- A rung between the front and rear legs of a chair, 290 mm above the floor, that helps the frame resist racking.
- Leg axes: 351 mm apart along the rung.
- Sockets: round, 14 mm in diameter, one in each leg, ending about 4 mm past the leg's axis. The legs are about 40 mm thick at this height.
- Bending at each end: 13 Nm at most, by estimate.
- Two per chair, 240 a year; heated rooms.

Nothing joins this rung between its ends, so it stays a plain turned rod of walnut, 359 mm long.

Its round tenons are 13.9 mm thick, which leaves 0.1 mm for glue in the sockets. At 13 Nm they see 13,000 / 264 = 49 MPa, against about 100. They reach 24 mm into each leg, 1.7 times their diameter, and a 1 mm chamfer helps them start.

The tenons are 27 mm long, so they stop near the socket's floor and not on a shoulder, which would have to fit the leg's round surface. From there the rod steps up over 4 mm to 16 mm, then swells in one long arc to 19 mm at the middle. Both ends are alike, so it can go in either way round.

CAD program (CadQuery, mm):

```python
"""Upper side stretcher."""

from math import radians, tan
import cadquery as cq

SPAN = 363  # foot to foot along a side
RAKE = 1.2  # degrees: legs leaning toward each other
HIGH_SIDE_Z = 290
PLAY = 0.1
SOCKET, SPIGOT, PAST = 14, 27, 4  # round tenons: diameter, length, reach past the leg's axis
ROD_END = 8
ROD_MIDDLE = 9.5

HIGH_SIDE_LENGTH = round(SPAN - 2 * HIGH_SIDE_Z * tan(radians(RAKE)) + 2 * PAST)


def rung(length):
    """The profile of a stretcher: a chamfered round tenon at each end of its middle."""
    radius, end = (SOCKET - PLAY) / 2, length / 2
    reach = end - SPIGOT - 4
    return (
        cq.Workplane("XZ")
        .moveTo(0, -end)
        .lineTo(radius - 1, -end)
        .lineTo(radius, 1 - end)
        .lineTo(radius, SPIGOT - end)
        .lineTo(ROD_END, -reach)
        .threePointArc((ROD_MIDDLE, 0), (ROD_END, reach))
        .lineTo(radius, end - SPIGOT)
        .lineTo(radius, end - 1)
        .lineTo(radius - 1, end)
        .lineTo(0, end)
        .close()
    )


result = rung(HIGH_SIDE_LENGTH).revolve(360, (0, 0, 0), (0, 1, 0))
```
